- Closes the tail of a camera drone behind its removable battery, and houses two battery latches and the rear sensors.
- Datum: x from the middle, y toward the tail, z from the floor.
- Stands on a flat deck at z 21.5, whose outline is 34 wide and ends at y 74.5. Two 1.4 mm thread-forming screws come up at (±12.4, 68.7) and enter 3 mm. A tongue on the deck, x ±3.0 and up to z 25.7, stands close ahead of the cap; over x ±1.8 its back is hollowed to y 53.8.
- Battery tail: y 54.3 at the deck, 55.3 from z 30 up. It swings out about y -31, z 36.8, and sweeps to y 55.6. Its shoulders draw in by 1.1 a side from z 36 to its top at z 39, all to be continued flush.
- Latches, one a side: y 56.9 to 66.9, z 21.55 to 31.55, pinched inward 1.7. Their fingers pass forward at x 7.0 to 10.4, up to z 26.4. A lug on each roof (y 60.4 to 63.4, up to z 32.75) must stop outward travel against 1.7 N. A battery that is pulled or thrown upward hangs on the fingers, and only the cap keeps the latches down. Low deck ribs behind the latches end at x ±9.0.
- Rear window pane: 18.8 wide, up to z 28.9.
- Rear sensors, on the deck: 18 wide, y 68.0 to 72.8, up to z 28.5.
- 100,000 a year, outdoors.

Every opening the neighbours need reaches down to the deck. I make them all notches in the lower rim: the sensor window, two latch tunnels and two ways for the latch fingers. The cap then leaves a plain two-part mould without slides, in PC-ABS.

The walls are 1.2 thick, the front one 2.3 at its foot. Its outer face leans with the battery's tail: the foot stands 1.2 further forward than its upper part, which leaves the swinging pack its arc. The battery hides this wall, so the gate goes there, at the middle of its foot: the hollow in the deck's tongue leaves its stub 0.7 of room. Higher up the swinging pack comes within 0.14 of the wall.

Each tunnel is 0.15 higher than its latch. The side wall above it catches the latch's lug and ends its outward travel. Two ribs in the roof, either side of the lug, and a wall behind guide the latch as it slides. The ribs and the tops of the finger ways also keep it down when the battery pulls on it. The cap then tips about its tail edge, close behind the screws, so the two together take some four times that pull; a drop test must still show that they hold.

The screw bosses are 3.2 across at the foot, with pilots 4 deep for 3 of screw, and a web ties each to the side wall. Above z 30 the tail slopes forward by 5.8 to the top.

The model, in FreeCAD:

```python
"""Rear cap."""

import math
import FreeCAD as App
import Part
from FreeCAD import Vector

DRAFT = 0.6  # on skins, ribs and bosses
WALL, CASE_WALL = 1.0, 1.2  # shells of the body; the deep ones are thicker
PLAY = 0.2  # here only the overlap of the tunnel's back wall with the tunnel's cut, which trims it
PILOT_D = 1.1
BOSS_D = 3.2
PILOT_DEPTH = 3.6
SIDES = (1, -1)
FOLD_Z = 10.0
HALF, TOP_Z = 17.0, 39.0
DECK_Z = 21.5
SHOULDER_Z = 36.0
TAIL_SLOPE_Z = 30.0
CAP_Y = 55.5
TAIL = [(HALF, 66, 6), (13, 73.8, 2.5), (0, 75, 80)]
SHOULDER = 1.1
TAIL_SLOPE = 5.8
TAIL_CORNER_SLOPE = 2.7
REAR_WINDOW_W, REAR_WINDOW_TOP = 19.0, 29.0
CAP_SCREWS = [(s * 12.4, 68.7) for s in SIDES]
HEEL = 1.1
LATCH_Y, LATCH_W, LATCH_H, LATCH_TRAVEL, LATCH_INNER, LATCH_PLAY = 61.9, 10.0, 10.0, 1.7, 5.0, 0.15  # a fingertip sinks 2.2 into a window this size
LATCH_FRONT, LATCH_REAR = LATCH_Y - LATCH_W / 2, LATCH_Y + LATCH_W / 2
FINGER_X0 = 7.0
FINGER_X1 = 10.4
CATCH = 1.2
RAMP_ANGLE = 25


def lean(height):
    """How far a drafted face moves over that height."""
    return abs(height) * math.tan(math.radians(DRAFT))


def both(half):
    """A list of corners or edges for the right half, continued round the left."""
    if not isinstance(half[0], tuple):
        return [*half, *half[::-1]]
    return [*half, *((-c[0], *c[1:]) for c in half[::-1] if c[0])]


def plan(corners, z=0.0, inset=0.0):
    """An anticlockwise outline with rounded corners at height z, each edge moved in by its inset."""
    count = len(corners)
    insets = list(inset) if isinstance(inset, (list, tuple)) else [inset] * count
    points = [Vector(c[0], c[1], z) for c in corners]
    ways = [(points[(k + 1) % count] - points[k]).normalize() for k in range(count)]
    rounds = []
    for k, corner in enumerate(corners):
        a, b = ways[k - 1], ways[k]
        turn = math.atan2(a.cross(b).z, a.dot(b))
        point = points[k] + (a * -insets[k] + b * insets[k - 1]) * (1 / math.sin(turn))
        radius = corner[2] if len(corner) > 2 else 0
        if radius:
            radius = max(radius - math.copysign((insets[k - 1] + insets[k]) / 2, turn), min(radius, 1.5))
        reach = radius * math.tan(abs(turn) / 2)
        middle = point + (b - a).normalize() * (radius * (1 / math.cos(turn / 2) - 1))
        rounds.append((point - a * reach, middle, point + b * reach, radius))
    edges = []
    for k, (start, middle, end, radius) in enumerate(rounds):
        if radius:
            edges.append(Part.Arc(start, middle, end).toShape())
        edges.append(Part.LineSegment(end, rounds[(k + 1) % count][0]).toShape())
    return Part.Wire(edges)


def oblong(x0, x1, y0, y1, radius=0):
    """The corners of a rectangle."""
    (x0, x1), (y0, y1) = sorted((x0, x1)), sorted((y0, y1))
    return [(x0, y0, radius), (x1, y0, radius), (x1, y1, radius), (x0, y1, radius)]


def lofted(corners, *levels):
    """A solid through an outline at several (height, inset) levels."""
    return Part.makeLoft([plan(corners, z, inset) for z, inset in levels], True, True)


def pad(corners, root, end):
    """An outline extruded from its root, with draft."""
    return lofted(corners, (root, 0), (end, lean(end - root)))


def bosses(places, d, root, end):
    """Round bosses, or cored holes, of diameter d at their free end, with draft."""
    length = abs(end - root)
    way = Vector(0, 0, 1 if end > root else -1)
    return [Part.makeCone(d / 2 + lean(length), d / 2, length, Vector(x, y, root), way) for x, y in places]


def notches(boxes, rim, top):
    """Notches that open from a shell's rim, with draft."""
    return [lofted(box, (rim - 0.5, -lean(top - rim + 0.5)), (top, 0)) for box in boxes]


CAP = both([(HALF, CAP_Y, 0.5), *TAIL])


def skin(z):
    """How far the body's sides have drawn in at height z."""
    return lean(z - FOLD_Z)


def heel(z):
    """How far the battery's tail is cut back, and the cap's foot stands forward, at height z."""
    return HEEL * max(TAIL_SLOPE_Z - z, 0) / (TAIL_SLOPE_Z - DECK_Z)


def cap_form(wall=0.0):
    """The rear cap: its tail slopes from low down, its shoulders like the battery's."""
    def level(z, height):
        slope, shoulder = max(z - TAIL_SLOPE_Z, 0) / (TOP_Z - TAIL_SLOPE_Z), max(z - SHOULDER_Z, 0) / (TOP_Z - SHOULDER_Z)
        return height, [v + skin(z) + wall for v in both([SHOULDER * shoulder, TAIL_CORNER_SLOPE * slope, TAIL_SLOPE * slope]) + [0 if wall else -heel(z)]]
    rim = DECK_Z - bool(wall)
    return lofted(CAP, level(rim, rim), level(TAIL_SLOPE_Z, TAIL_SLOPE_Z - 0.3 * wall), level(SHOULDER_Z, SHOULDER_Z - 0.3 * wall), level(TOP_Z - 0.7 * wall, TOP_Z - wall))


LATCH_Z = DECK_Z + 0.05
LATCH_TOP = LATCH_Z + LATCH_H
FINGER_WAY = (FINGER_X0 - LATCH_TRAVEL - 0.3, FINGER_X1 + 0.3)
FINGER_Z, RAMP_W = DECK_Z + WALL + 0.1, CATCH + 0.4
FINGER_TOP = FINGER_Z + 0.4 + RAMP_W / math.tan(math.radians(RAMP_ANGLE))


def cap_notches():
    """Sensors' window, latch fingers, and each latch's tunnel, whose roof and walls run on without a step into its window."""
    return (notches([oblong(-REAR_WINDOW_W / 2, REAR_WINDOW_W / 2, 71.5, 76)], DECK_Z, REAR_WINDOW_TOP)
            + notches([oblong(s * (LATCH_INNER - LATCH_TRAVEL - 0.3), s * (HALF + 1), LATCH_FRONT - 0.05, LATCH_REAR + 0.05) for s in SIDES], DECK_Z, LATCH_TOP + LATCH_PLAY)
            + notches([oblong(s * FINGER_WAY[0], s * FINGER_WAY[1], CAP_Y - 2, CAP_Y + 2) for s in SIDES], DECK_Z, FINGER_TOP + LATCH_PLAY))


def make_rear_cap():
    room = cap_form(CASE_WALL)
    room = room.cut(bosses(CAP_SCREWS, BOSS_D, TOP_Z, DECK_Z - 1))
    for side, (x, y) in zip(SIDES, CAP_SCREWS):  # back wall of the latch's tunnel, web from the boss to the side wall, roof ribs of the tunnel
        room = room.cut(pad(oblong(side * 9.3, side * HALF, LATCH_REAR - PLAY, LATCH_REAR + 1.3), TOP_Z, DECK_Z - 1))
        room = room.cut(pad(oblong(x, side * HALF, LATCH_REAR, y + 1.2), TOP_Z, DECK_Z - 1))
        for rib_y in (LATCH_Y - 2.5, LATCH_Y + 2.5):
            room = room.cut(pad(oblong(side * 11.5, side * HALF, rib_y - 0.45, rib_y + 0.45), TOP_Z, LATCH_TOP))
    cap = cap_form().cut(room)
    cap = cap.cut(cap_notches())
    cap = cap.cut(bosses(CAP_SCREWS, PILOT_D, DECK_Z, DECK_Z + PILOT_DEPTH + 0.4))
    return cap.removeSplitter()


result = make_rear_cap()
Part.show(result)
```
